Front half of a tilting camera housing on a quadcopter. All positions are from the tilt axis: x forward, y across, z up.

- The rear half meets it at x 0, with 1.4 mm screws at y ±11, z −9.
- Carrying arms: inner faces at y ±16.5, with 6.4 mm trunnions on the axis that reach in to y ±14.4.
- Tilt servo: the case spans x ±4.1, y −3.6 to 12.4, z −4.2 to 11.8. Its 7 mm neck must line up with the trunnion.
- Camera module: 8.6 mm square and 3.4 mm deep, with a 6.8 mm lens barrel, centred at y 0, z 7.4.
- Two dark faceplates, 1 mm thick and gated on their backs. One spans z 1.6 to 13 and is 17.6 mm wide below, 20.8 above; the other spans z −14.2 to −4 and is 14.4 below, 16.4 above.
- The floor is 29.3 mm below the axis. The housing tilts from level to straight down and must stay 4 mm clear.
- 50,000 a year.

Splitting the housing on the tilt axis leaves half of each trunnion bore in this part, open at the parting plane, so the mould needs no side slides. It is ABS with walls of mostly 1.2 mm.

The camera module sits against the inside of the face between two ribs, with 0.1 mm a side, and looks out through a 7.2 mm hole. That leaves 0.3 mm between it and the servo. Ribs stand ahead of the servo's case, with fingers above and below. Two webs 7.06 mm apart hold its neck on the axis, so the output doesn't bind in the arm.

The faceplates lie in two recesses, 0.1 mm larger all round, with dimples for their gates. Pockets from behind core out the thick plastic beside and between the recesses, which would otherwise sink. The side pockets run from z −15 to 13, some 1.3 to 2 mm inside the skin and the recesses, and forward to about 2 mm behind the nose's front. If they reached only from z −6 to 8, the nose's four corners would stay solid, about 5 mm thick against walls of 1.2 mm, and if they ended at x 11.4, the rim ahead of them would be about 3.5 mm thick. Both would sink. The screws' bosses and the neck's webs run on to the pockets' ends, and the screws' pilot holes to x 12, so that the bosses are cored too. About 2.5 mm remains beside these holes and in the bar between the recesses, and about 3 mm in the upper corners. A faint sink may still show at each of them.

The nose is cut back toward top and bottom. Its farthest corner swings at 20.5 mm, so 8.8 mm stays free above the floor.

The part in CadQuery (millimetres):

```python
"""Camera front."""

import math
import cadquery as cq

WALL = 1.2
RIB = 1.0
PLAY = 0.1
BIG_SCREW, SMALL_SCREW = 1.7, 1.4  # tapping screws
PILOT = {BIG_SCREW: 1.35, SMALL_SCREW: 1.1}
BOSS = {BIG_SCREW: 3.8, SMALL_SCREW: 3.2}
CAMERA_HALF = 16.3
CAMERA_LOW = -16.8
CAMERA_HIGH = 15.6
CAMERA_FACE = 9
CAMERA_PLATES = [(1.6, 13, 8.8, 10.4), (-14.2, -4, 7.2, 8.2)]  # from, to, half width below and above
CAMERA_LENSES = [(7.4, 9), (-9.1, 9.2)]  # height, diameter
PLATE_GATES = [(7, 4.5), (0, -9.1)]  # across and height, on each faceplate's back
CAMERA_SCREW = (11, -9)
TRUNNION_D = 6.4
SERVO = (-4.1, 4.1, -3.6, 12.4, -4.2, 11.8)  # the case of a 2 g servo
SERVO_NECK = 7
EYE_SIZE = 8.6  # the camera module's square


def tan(degrees):
    return math.tan(math.radians(degrees))


def outline(corners, x=0, inset=0):
    """A closed wire across x, through corners (y, z, radius) that run anticlockwise, moved in by inset."""
    points, runs = [cq.Vector(c[0], c[1], 0) for c in corners], []
    for k, corner in enumerate(corners):
        a, b = (points[k] - points[k - 1]).normalized(), (points[(k + 1) % len(points)] - points[k]).normalized()
        left_a, left_b = cq.Vector(-a.y, a.x, 0), cq.Vector(-b.y, b.x, 0)
        tip = points[k] + (left_a + left_b) * (inset / (1 + a.dot(b)))
        turn = math.atan2(a.cross(b).z, a.dot(b))
        radius = max(corner[2] - math.copysign(1, turn) * inset, 0.2) if len(corner) > 2 and corner[2] else 0
        reach = radius * math.tan(abs(turn) / 2)
        runs.append((tip - a * reach, tip + (b - a).normalized() * (radius / math.cos(turn / 2) - radius), tip + b * reach))
    path = cq.Workplane("YZ", origin=(x, 0, 0)).moveTo(runs[0][0].x, runs[0][0].y)
    for k, (start, middle, end) in enumerate(runs):
        if (end - start).Length > 1e-6:
            path = path.threePointArc((middle.x, middle.y), (end.x, end.y))
        following = runs[(k + 1) % len(runs)][0]
        path = path.lineTo(following.x, following.y)
    return path.close().val()


def rectangle(y0, y1, z0, z1, r=0):
    y0, y1, z0, z1 = *sorted((y0, y1)), *sorted((z0, z1))
    return [(y0, z0, r), (y1, z0, r), (y1, z1, r), (y0, z1, r)]


def prism(corners, x0, x1, draft=1, inset=0):
    """The outline at x0, narrowing by the draft toward x1."""
    return cq.Solid.makeLoft([outline(corners, x0, inset), outline(corners, x1, inset + abs(x1 - x0) * tan(draft))], True)


def post(y, z, x0, x1, d, draft):
    """A round post of diameter d at x0, narrowing by the draft toward x1."""
    height = abs(x1 - x0)
    return cq.Solid.makeCone(d / 2, d / 2 - height * tan(draft), height, cq.Vector(x0, y, z), cq.Vector(x1 - x0, 0, 0))


CAMERA_SECTION = rectangle(-CAMERA_HALF, CAMERA_HALF, CAMERA_LOW, CAMERA_HIGH, 5)
CAMERA_MOUTH = [(-8.8, -15.4, 2), (8.8, -15.4, 2), (12.2, 14, 2.4), (-12.2, 14, 2.4)]


def camera_front_body(wall=0.0):
    nose = [(-10.4, CAMERA_LOW + 0.5, 3.4), (10.4, CAMERA_LOW + 0.5, 3.4), (13.7, CAMERA_HIGH - 0.5, 3.6), (-13.7, CAMERA_HIGH - 0.5, 3.6)]
    if wall:
        sections = [outline(CAMERA_SECTION, -1, wall), outline(CAMERA_SECTION, CAMERA_FACE - wall, wall + 0.2)]
    else:
        sections = [outline(CAMERA_SECTION, 0), outline(CAMERA_SECTION, 8, 0.2), outline(nose, 16)]
    return cq.Workplane(obj=cq.Solid.makeLoft(sections, True))


def plate_outline(low, high, below, above):
    return [(-below, low, 1.2), (below, low, 1.2), (above, high, 1.2), (-above, high, 1.2)]


def camera_pockets():
    """They core out the nose beside and between the two recesses"""
    start = CAMERA_FACE - WALL - 0.5
    side = cq.Solid.makeLoft(
        [
            outline([(9, -15), (14.7, -15, 3.4), (14.7, 13, 2), (11.7, 13)], start),
            outline([(9.4, -14.8), (10.3, -14.8, 0.8), (12.7, 12, 0.2), (12.4, 12)], 14),
        ],
        True,
    )
    limit = (
        cq.Workplane("XZ", origin=(0, 20, 0))
        .polyline([(0, -18), (9.9, -18), (13.2, -3.5), (13.7, 1.2), (11.1, 17), (0, 17)])
        .close()
        .extrude(40)
    )  # 2 behind the nose's slanted front
    side = cq.Workplane(obj=side).intersect(limit)
    return [side, side.mirror("XZ"), prism(rectangle(-12, 12, -2.6, 0.2), start, 11.4, 1.5)]


(height, _), half = CAMERA_LENSES[0], EYE_SIZE / 2 + PLAY
room = camera_front_body(WALL)
for pocket in camera_pockets():
    room = room.union(pocket)
for side in (-1, 1):
    room = room.cut(post(side * CAMERA_SCREW[0], CAMERA_SCREW[1], 0, 14, BOSS[SMALL_SCREW], -1))
room = room.cut(
    cq.Workplane("YZ", origin=(5.4, 0, 0))
    .pushPoints([(-half - RIB / 2, height), (half + RIB / 2, height)])
    .rect(RIB, 6)
    .extrude(12 - 5.4)
)  # ribs for the module
# The servo's cradle: ribs ahead of its case, fingers over and under it, and two webs that centre its neck on the trunnion's bore
_, ahead, _, end, low, high = SERVO
for y in (2, 8):
    for z0, z1, x in ((low - 1.3, 2, ahead), (low - 1.3, low - 0.08, 0.5), (high + 0.08, CAMERA_HIGH, 0.5)):
        room = room.cut(prism(rectangle(y, y + WALL, z0, z1), x, 12, -0.7))
for side in (-1, 1):
    web = rectangle(end + 0.08, CAMERA_HALF, side * (SERVO_NECK / 2 + 0.03), side * (SERVO_NECK / 2 + 1.1))
    room = room.cut(prism(web, 0, 14, -0.6))

front = camera_front_body().cut(
    cq.Workplane("XZ", origin=(0, 20, 0))
    .polyline([(11.9, -18), (18, -18), (18, 17), (13.1, 17), (15.7, 1.2), (15.2, -3.5)])
    .close()
    .extrude(40)
)
front = front.cut(room)
for plate in CAMERA_PLATES:
    front = front.cut(prism(plate_outline(*plate), CAMERA_FACE, 17, -5, -PLAY))
for y, z in PLATE_GATES:
    front = front.cut(post(y, z, CAMERA_FACE - WALL / 2, CAMERA_FACE + 0.1, 2, -10))  # room for the faceplates' gates
front = front.cut(prism(CAMERA_MOUTH, 13.9, 17, -7, 0.7))
front = (
    front.cut(cq.Workplane("XZ", origin=(0, 20, 0)).circle(TRUNNION_D / 2 + PLAY).extrude(40))
    .cut(cq.Workplane("YZ", origin=(CAMERA_FACE - 2, 0, height)).circle(7.2 / 2).extrude(3))
    .cut(cq.Workplane("YZ", origin=(12.4, 0, -1.5)).circle(1 / 2).extrude(17 - 12.4))
)
for side in (-1, 1):
    front = front.cut(post(side * CAMERA_SCREW[0], CAMERA_SCREW[1], -0.05, 12, PILOT[SMALL_SCREW], 0.5))  # deeper than the screws need, to core the bosses

result = front
```
